- Carries one side of a shelf in a serving robot. Each shelf hangs between two pillars.
- Datum: the pillar's face, at the height of the shelf's underside, in the middle of the support.
- Pillar: an aluminium upright behind a 3 mm plastic lining with metal spacers. It has two M5 threads, 56 mm apart on a level line, 18 mm below the datum.
- Shelf: 3 mm aluminium, with countersunk holes for M4 screws from above, 20 mm in from the face and 40 mm to each side of the datum.
- Load: 61 N down. With all the dishes on the shelf's front edge there is also 15 N m that tips the shelf forward.
- Dishes stand below: reach no more than 40 mm inward and hang no lower than 40 mm. At the lowest shelf the lining turns inward as a ledge, 30.9 mm below the datum at the pillar's face: stay above it.
- Spills and daily wiping.
- 24,000 a year.

An angle does this job: one leg on the pillar, one under the shelf. At 24,000 a year it is stamped from 3 mm DC01 steel, bent once and powder coated against spills.

It is 104 mm long, which covers both pairs of screws. The upper leg reaches 34 mm inward and the other hangs 30 mm down, 0.9 mm clear of the lining's ledge at the lowest shelf.

The tipping moment rules. Over shelf screws 80 mm apart, 15 N m makes 190 N, so the front one bears about 220 N with the weight. At 18.5 mm from the upright leg, spread over 50 mm of length, that bends the sheet to about 54 MPa, well below yield. On the M5 screws the same moment is 15 / 0.056 = 270 N each.

The shelf's screws need threads, and 3 mm of sheet is short for M4. The die draws a collar at each hole, which gives 4 mm of thread without loose nuts. The pillar leg has plain 5.5 mm holes.

The model, in CadQuery:

```python
"""Tray bracket."""

import cadquery as cq

SIDES = (1, -1)  # toward the bracket's two ends: +Y, then -Y
PILLAR_IN = 210
SHEET = 3
LEVEL_SHIFT, BRACKET_DROP, BRACKET, SPINE_HOLES, TRAY_SCREW_X = 40, 18, (104, 34, 30), 56, 190
COLLAR_H = 1

l, w, h = BRACKET
collars = [(TRAY_SCREW_X - PILLAR_IN, k * LEVEL_SHIFT) for k in SIDES]

# The bent sheet, with its free corners rounded
bracket = (
    cq.Workplane("XZ")
    .moveTo(-w, 0)
    .lineTo(-2 * SHEET, 0)
    .tangentArcPoint((0, -2 * SHEET), relative=False)
    .lineTo(0, -h)
    .lineTo(-SHEET, -h)
    .lineTo(-SHEET, -2 * SHEET)
    .tangentArcPoint((-2 * SHEET, -SHEET), relative=False)
    .lineTo(-w, -SHEET)
    .close()
    .extrude(l / 2, both=True)
    .edges("(|Z and <X) or (|X and <Z)")
    .fillet(4)
)

# Collars under the tray screws
bracket = bracket.union(
    cq.Workplane("XY").pushPoints(collars).circle((4 + SHEET) / 2).extrude(-(SHEET + COLLAR_H))
)
bracket = bracket.cut(cq.Workplane("XY").pushPoints(collars).circle(4 / 2).extrude(-5))

# Spine screw holes
result = bracket.cut(
    cq.Workplane("YZ")
    .pushPoints([(k * SPINE_HOLES / 2, -BRACKET_DROP) for k in SIDES])
    .circle(5.5 / 2)
    .extrude(-4)
)
```
